- A power unit's second supply cord plugs into an inlet in the rear wall. This part keeps the connector from working loose, and must be opened and closed by hand without tools.
- Datum: centre of the inlet on the wall's outer face; x across, y up, z out of the wall, in mm.
- The inlet has two lugs, from x 16 to 19 on either side, each with a 1.8 bore along x at y 0, z 5.5.
- The plugged-in connector is 28 × 20 near the wall and tapers to a flat shoulder, 24 × 17, at z 35. Behind it a round boot tapers from 13 across to 11 at z 50.
- The cord may be pulled straight out with 150 N.
- It must swing clear for unplugging and stay with the unit. The case's top is at y 24.
- Dry room, 0 to 40 °C. Yearly need: 5,000.

The lugs' bores ask for a wire, and snapping on by hand asks for a springy one: 1.6 mm stainless 301, formed on a CNC bender. Every bend has the same radius, 3.2 mm on the wire's middle line, two wire diameters.

Both ends point inward and are sprung into the lugs from outside. The arms start 23.6 mm from the middle, pass the connector and close in behind its shoulder. There the wire rises into a loop that drops over the boot from above. The loop narrows to about 11.6 mm between the wires, less than the boot's 12.7 mm at that place, so it clips on and stays down.

The wire lies 1.4 mm behind the shoulder, which lets the bail close freely; the connector can move back that far before it is stopped.

Strength is the weak point. Half of 150 N acts 4.6 mm outside each lug: 75 × 4.6 / 0.40 mm³ is about 860 MPa. The far ends of the arms are worse off, as they lie 7 mm below the lugs and the line of the pull: 75 × 7 / 0.40 mm³ is about 1,300 MPa. That is high even for spring wire, so the pull must be tested.

The part in CadQuery (millimetres):

```python
"""Cord bail, closed. The origin is on the axis of the lugs' bores, 5.5 mm out from the brief's datum; the axes are the brief's."""

import cadquery as cq

BAIL_D = 1.6
BAIL_R = 3.2
BAIL_REACH = 31.7
BAIL_HALF = [(15, 0, 0), (24.5, 0, 0), (16, -7, BAIL_REACH), (6.3, -7, BAIL_REACH), (7.5, 7.2, BAIL_REACH)]
BAIL_LINE = BAIL_HALF + [(-x, y, z) for x, y, z in BAIL_HALF[::-1]]

path = cq.Wire.makePolygon([cq.Vector(*p) for p in BAIL_LINE]).fillet(BAIL_R)

bail = cq.Workplane("YZ", origin=BAIL_LINE[0]).circle(BAIL_D / 2).sweep(path)

result = bail
```
